Design the foot of a walking toy bull. Datum: the lower outer corner, x inward under the body, y aft from the middle, z up; mm.

- The leg is a plate 6 thick against x = 6. Its holes stand at y ±6, z 12 and 24, and its lower edge at z 6.1.
- A link's round end, radius 5.9, turns about y −6, z 36 in the layer from x −0.2 to 5.8.
- Rivets: 7 mm holes, counterbored 9.2 × 2 on both faces, 6 mm layers. Builders also want four such holes underfoot, on the 12 mm grid.
- Floor contact is along the sole's rear edge. It slides about 59 mm every step.
- Worst load: 8 N up at the sole's inner end.
- Free room inward to x 45.
- Quantity: 40,000 a year, for children to drop and step on.

An angle piece does the job: an upright riveted to the leg and a sole turned inward beneath it. ABS takes drops and slides on a floor; moulding forms both arms at once, with slides for the upright's holes.

The sole is 35.9 × 23.8 mm and 6 mm thick, which just clears the leg's lower edge. Its four holes stand at x 18 and 30. The upright ends at z 29.9, so the link's round end passes 0.2 mm above it.

With 8 N at the end of the sole, the moment in the upright is 8 × 33 = 264 N mm. Across a row of counterbored holes the section modulus is about 33 mm³, so the stress is 8 MPa, low for ABS.

Two grooves 2 mm deep core out the thick corner in line with the holes, and a 3.5 mm chamfer takes off its edge. A small step runs along the upright's top inner edge.

CAD program (build123d, mm):

```python
"""Foot. An angle of 2 x 2 holes each way: the sole lies along x on z = 0, the upright's outer face on x = 0."""

import functools
import math
from build123d import *

PITCH = 12
THICK = 6  # one layer
PLAY = 0.2  # between neighbours
EDGE = (PITCH - PLAY) / 2  # hole centre to edge
HOLE = 7
CBORE, CBORE_DEEP = 9.2, 2
SMALL = 4  # the holes between the rivet holes
LEAD_IN, SMALL_LEAD_IN = 0.2, 0.4
DRAFT = 0.6
SOLE, UPRIGHT = 3 * PITCH - PLAY / 2, 2 * PITCH + EDGE
HEEL = 3.5  # chamfer on the outer corner
HEEL_GROOVE, HEEL_GROOVE_LONG = 8.6, 7
ANKLE_STEP = (1.8, 1.5)
SOCKET_WALL = THICK - CBORE_DEEP
SLOPE = math.tan(math.radians(DRAFT))


@functools.cache
def socket(thick=THICK, slope=0):
    """A rivet hole about z through a layer that is centred on the origin, counterbored on both faces."""
    face, floor = thick / 2, round(thick / THICK) * THICK / 2 - CBORE_DEEP
    mouth = CBORE / 2 + CBORE_DEEP * slope
    half = [(HOLE / 2 + floor * slope, floor), (CBORE / 2, floor), (mouth, face - LEAD_IN), (mouth + 2 * LEAD_IN, face + LEAD_IN), (0, face + LEAD_IN)]
    with BuildPart() as hole:
        with BuildSketch(Plane.XZ):
            Polygon(*[(r, -z) for r, z in half[::-1]], *[(HOLE / 2, 0)] * bool(slope), *half, align=None)
        revolve(axis=Axis.Z)
    return hole.part


@functools.cache
def wall_hole(diameter, deep, lead_in, through=0, slope=0):
    """A hole down from z = 0 with a lead-in; with through, the counterbore of a rivet hole that runs on so deep."""
    r = diameter / 2
    end = [(HOLE / 2, -deep), (HOLE / 2, -through), (0, -through)] if through else [(0, -deep)]
    with BuildPart() as hole:
        with BuildSketch(Plane.XZ):
            Polygon(*end[::-1], (r - deep * slope, -deep), (r, -lead_in), (r + 2 * lead_in, lead_in), (0, lead_in), align=None)
        revolve(axis=Axis.Z)
    return hole.part


@functools.cache
def small_hole():
    """The small hole through a layer that is centred on the origin."""
    half = [(SMALL / 2, THICK / 2 - SMALL_LEAD_IN), (SMALL / 2 + 2 * SMALL_LEAD_IN, THICK / 2 + SMALL_LEAD_IN), (0, THICK / 2 + SMALL_LEAD_IN)]
    with BuildPart() as hole:
        with BuildSketch(Plane.XZ):
            Polygon(*[(r, -z) for r, z in half[::-1]], *half, align=None)
        revolve(axis=Axis.Z)
    return hole.part


def across(x):
    """The plane square to the x axis at x, with y and z as its own x and y."""
    return Plane.YZ.offset(x)


def between(ys, zs, grow=0.0):
    """A rectangle between two pairs of coordinates."""
    with BuildSketch() as outline:
        with Locations((sum(ys) / 2, sum(zs) / 2)):
            Rectangle(ys[1] - ys[0] + 2 * grow, zs[1] - zs[0] + 2 * grow)
    return outline.sketch


def facing(at, way):
    """A place whose z points the given way."""
    return Plane(origin=at, z_dir=way, x_dir=(0, 0, 1) if abs(way[2]) < 0.5 else (1, 0, 0)).location


FOOT_COLUMNS = (-PITCH / 2, PITCH / 2)
FOOT_ROWS = (PITCH, 2 * PITCH)


def heel_groove():
    """The groove that cores out the foot's corner in line with each column of holes."""
    with BuildPart() as groove:
        with BuildSketch(across(-1)):
            with Locations((0, CBORE_DEEP)):
                Circle(HEEL_GROOVE / 2)
        extrude(amount=CBORE_DEEP + 1)
        with BuildSketch(Plane.XY.offset(-1)):
            SlotCenterToCenter(2 * HEEL_GROOVE_LONG, HEEL_GROOVE + PLAY)
        extrude(amount=CBORE_DEEP + 1)
    return groove.part


with BuildPart() as foot:
    with BuildSketch(Plane.XY.offset(HEEL)) as plan:
        add(between((0, SOLE), (-PITCH + PLAY / 2, PITCH - PLAY / 2)))
        fillet(plan.vertices().group_by(Axis.X)[-1], EDGE)
    extrude(amount=THICK - HEEL, taper=DRAFT)
    extrude(plan.sketch, -HEEL, taper=DRAFT)
    with BuildSketch(Plane.XY.offset(THICK)):
        lost = (THICK - HEEL) * SLOPE
        add(between((lost, THICK), (-PITCH + PLAY / 2 + lost, PITCH - PLAY / 2 - lost)))
    extrude(amount=UPRIGHT, taper=DRAFT)
    with BuildSketch(across(-1)):  # rounds the upright's top
        add(between((-2 * PITCH, 2 * PITCH), (FOOT_ROWS[1], 2 * UPRIGHT)))
        with Locations((0, FOOT_ROWS[1])):
            SlotCenterToCenter(PITCH, 2 * EDGE, mode=Mode.SUBTRACT)
    extrude(amount=PITCH, mode=Mode.SUBTRACT)
    with BuildSketch(Plane.XZ):
        Polygon((-1, -1), (HEEL + 1, -1), (-1, HEEL + 1), align=None)
    extrude(amount=2 * PITCH, both=True, mode=Mode.SUBTRACT)
    with Locations((THICK - ANKLE_STEP[0], 0, UPRIGHT - ANKLE_STEP[1])):
        Box(THICK, 3 * PITCH, THICK, align=(Align.MIN, Align.CENTER, Align.MIN), mode=Mode.SUBTRACT)
    with Locations(*[(0, y, 0) for y in FOOT_COLUMNS]):
        add(heel_groove(), mode=Mode.SUBTRACT)
    with Locations((2 * PITCH, 0, THICK / 2)):
        add(small_hole(), mode=Mode.SUBTRACT)
        with GridLocations(PITCH, PITCH, 2, 2):
            add(socket(), mode=Mode.SUBTRACT)
    with Locations(facing((THICK, 0, sum(FOOT_ROWS) / 2), (1, 0, 0))):  # cores the upright from inside
        add(wall_hole(SMALL, SOCKET_WALL, SMALL_LEAD_IN, slope=2 * SLOPE), mode=Mode.SUBTRACT)
    with Locations(facing((THICK / 2, 0, sum(FOOT_ROWS) / 2), (1, 0, 0))):
        with GridLocations(PITCH, PITCH, 2, 2):
            add(socket(), mode=Mode.SUBTRACT)

result = foot.part
```
